Background: a steel junction box at the foot of an industrial robot has a screwed lid, which must keep out dust and drips at 0 to 40 °C. This piece seals it. Distances run back from the box's front edge and out from its middle.

- Lid: 137 long, 200 wide. Its front is hollowed by a radius of 235 about a point 220 ahead of the edge, to clear a round ring.
- Rim below: side lips from 82 to 100 out; a front edge from 17 to 20 back; a rear edge from 132 to 137.
- Four M4 screws: 10.5 and 126.5 back, 89 out.
- Gap under the tightened lid: 1.6.
- Hands and tools must reach the inside with the lid off.
- The lid comes off for service and goes back on the same seal.
- Quantity: 100 a year.

The closed gap is 1.6 mm. A 2 mm sheet is then squeezed by 0.4, or 20%. The sheet must be closed-cell EPDM sponge: at about 0.05 MPa over the rim's 6200 mm² it asks some 80 N of each screw, which suits a thin lid. Solid rubber would ask over 1000 N of each, and the lid would bow up between the screws, which stand 178 apart. Nothing but the seal stops the lid, so each screw is turned a little over half a turn past first touch (0.4 of its 0.7 pitch), and threadlocker keeps it there. EPDM stands damp and ageing, and springs back when the lid is taken off.

The outline follows the lid, hollow front included, so nothing sticks out to catch. The opening is 94 × 160 with rounded corners and runs from 28 to 122 mm back. That leaves 13 mm of rubber at the narrowest place in front, 15 behind and 20 at each side, so the narrow front and rear edges are covered even if the gasket lies a little askew. The screws pass through 4.5 mm holes inside the band and hold it in place.

At a hundred a year a cutting die isn't worth making, so it is laser-cut from sheet.

The part in OpenSCAD (millimetres):

```openscad
// Lid gasket.

$fn = 96;

CLEAR_M4 = 4.5;

function corners(x, y, at = [0, 0]) =
    [for (s = [[1, 1], [-1, 1], [-1, -1], [1, -1]]) [at[0] + s[0] * x, at[1] + s[1] * y]];

RING_D = 468;
BOX_X = 220;
BOX_LENGTH = 137;
BOX_W = 200;
GASKET_T = 2;
LID_WINDOW = [94, 160, 75];  // length, width, middle
LID_SCREWS = corners(58, 89, [BOX_LENGTH / 2, 0]);

module rounded_rectangle(length, width, r) {
    offset(r = r)
        square([length - 2 * r, width - 2 * r], center = true);
}

module holes(spots, d) {
    for (p = spots)
        translate(p)
            circle(d = d);
}

module lid_outline() {
    difference() {
        translate([BOX_LENGTH / 2, 0])
            rounded_rectangle(BOX_LENGTH, BOX_W, 2);
        translate([-BOX_X, 0])
            circle(r = RING_D / 2 + 1, $fn = 720);
    }
}

module gasket() {
    linear_extrude(height = GASKET_T)
        difference() {
            lid_outline();
            translate([LID_WINDOW[2], 0])
                rounded_rectangle(LID_WINDOW[0], LID_WINDOW[1], 6);
            holes(LID_SCREWS, CLEAR_M4);
        }
}

gasket();
```
